In a stack lift, a nut on a vertical screw raises two guide rods. I need the crosspiece that links them. There are two lifts in a machine, so 80 a year.

Datum is the screw's axis at the crosspiece's top face. The rods are 12 mm thick, stand on that face at y ±45, and have M5 threads in their ends. The nut's flange, 22 x 38 mm, also sits on top, with screws at y ±14 for M4; its body is 18 mm across and hangs down 20 mm.

Stack and moving parts weigh 7.8 kg, but the drive can push with 600 N against a stop. Urethane buffers 20 mm across meet the underside at y ±30.

An inductive sensor looks along x at the crosspiece's edge. Its face is at x 19, and it detects steel at 4 mm but aluminium at only 1.6 mm. Side walls stand at x ±36.

The crosspiece is a short beam, pushed in the middle and held at both rods. I mill it from 12 mm 6061-T6 plate.

At the drive's full 600 N, each rod takes 300 N at 45 mm, so the moment is 13.5 N m. The weakest section lies across the nut's hole, where 36 - 18.5 = 17.5 mm of width is left. Its modulus is 17.5 x 12² / 6 = 420 mm³, which gives 32 MPa. In normal lifting it is about 4 MPa.

The sensor sets the width. With aluminium it must come within 1.6 mm, so the edge lies at x 18, 1 mm from its face. That makes the part 36 mm wide, well inside the side walls.

The length is 114 mm, which leaves 12 mm beyond each rod's axis. The rods' screws pass through 5.5 mm holes from below, and the nut's M4 screws have threads in the plate. The underside stays flat for the buffers.

CAD program (build123d, mm):

```python
"""Lift yoke."""

from itertools import product as combinations
from build123d import *

UP = (0, 0, 1)
CUT = Mode.SUBTRACT
CLEAR = {3: 3.4, 4: 4.5, 5: 5.5, 6: 6.6, 8: 9, 10: 11}
LIFT_RODS = 45
YOKE_T = 12
LIFT_NUT_HOLES = 14


def pm(a, about=0):
    return about - a, about + a


def grid(*axes):
    """All points that the values along each axis give."""
    return list(combinations(*[a if isinstance(a, (tuple, list)) else (a,) for a in axes]))


def at(origin=(0, 0, 0), z=UP, x=None):
    return Location(Plane(origin, x_dir=x, z_dir=z))


def slab(x, y, z, r, mode=Mode.ADD):
    """A box with its upright edges rounded."""
    x, y = (s if isinstance(s, tuple) else pm(s / 2) for s in (x, y))
    with BuildSketch(Plane.XY.offset(z[0])) as outline:
        with Locations((sum(x) / 2, sum(y) / 2)):
            RectangleRounded(x[1] - x[0], y[1] - y[0], r)
    extrude(outline.sketch, z[1] - z[0], mode=mode)


def boss(points, out, d, length, mode=Mode.ADD):
    with Locations(*[at(p, out) for p in points]):
        Cylinder(d / 2, length, align=(Align.CENTER, Align.CENTER, Align.MIN), mode=mode)


def drill(mouths, out, d, depth):
    """Holes from a face that looks along out."""
    boss(mouths, tuple(-v for v in out), d, depth, CUT)


with BuildPart() as yoke:
    slab(36, 2 * LIFT_RODS + 24, (-YOKE_T, 0), 4)
    Hole(9.25)
    drill(grid(0, pm(LIFT_RODS), 0), UP, CLEAR[5], YOKE_T)
    drill(grid(0, pm(LIFT_NUT_HOLES), 0), UP, 4, YOKE_T)

result = yoke.part
```
